When a rack drawer's screen is pushed home, a sprung bolt on each side snaps into a plate on the frame wall and keeps it shut. Design that plate; it serves both sides. Datum: y back from the rack ear's face, z up from the drawer's underside (mm).
- Bolt: 16 wide, 3 thick, at y 13 to 29, z 31.1 to 34.1. Its tip stops 0.2 short of the wall and withdraws by 4. Its front flank is square; its rear flank is bevelled and rides over the plate's front edge.
- The bolt may arrive 1 mm out fore and aft, and 3 mm high or low.
- Wall: flat from y 4 and between z 9 and 39.6. M3 screws come through it from outside at y 9 and 36, z 23.
- A ball slide starts at y 44.5. As the screen is drawn out, the slide's middle member runs forward past the plate, at z 10.2 to 37.8 and 4.3 off the wall.
- A 100 N tug may fall on one plate.
- 4,000 a year.

Thickness is a balance between catch and clearance. With the tip 0.2 mm off the wall, a 3 mm plate is caught by 2.8 mm and cleared by 1.2 mm when the bolt withdraws. At 4 mm the clearance would fall to 0.2 mm.

The slot is 18 x 9.2 mm, which gives the bolt 1 mm each way along the slide and about 3 mm up and down. The strip in front of it takes the tug. It is 8 mm wide over a 9.2 mm span, so 100 N gives 230 N·mm over 32 mm³, about 7 MPa. Plain DC01 is ample.

The outline, 38.5 x 29.5 mm, stays on the flat of the wall and ends 2 mm before the slide. The two holes are tapped M3 in the plate itself, so no nut stands in the way of the slide's middle member, which passes 1.3 mm off the plate; an M3 nut is 2.4 mm high. It is laser cut, tumbled to take the burr off the edge that the bolt rides over, and zinc plated.

The part in CadQuery (millimetres):

```python
"""Lock plate."""

import cadquery as cq

PLATE = 2
THICK = 3
M3 = 3
PANEL_H = 43.65
LOCK_Y, LOCK_Z, LOCK_PLAY, LOCK_SCREWS = (13, 29), (28, 37.2), 1, [(9, 23), (36, 23)]
UPPER_FIXED = (44.5, 644.5)
CATCH_W = LOCK_Y[1] - LOCK_Y[0]

y, z = (2 * PLATE, UPPER_FIXED[0] - 2), (10, PANEL_H - 2 * PLATE - 0.15)
lock = (
    cq.Workplane("YZ")
    .center(sum(y) / 2, sum(z) / 2)
    .rect(y[1] - y[0], z[1] - z[0])
    .extrude(THICK / 2, both=True)
    .edges("|X")
    .fillet(1)
)
window = (
    cq.Workplane("YZ")
    .center(sum(LOCK_Y) / 2, sum(LOCK_Z) / 2)
    .rect(CATCH_W + 2 * LOCK_PLAY, LOCK_Z[1] - LOCK_Z[0])
    .extrude(THICK, both=True)
)
screws = (
    cq.Workplane("YZ")
    .pushPoints(LOCK_SCREWS)
    .circle(M3 / 2)
    .extrude(THICK, both=True)
)

result = lock.cut(window).cut(screws)
```
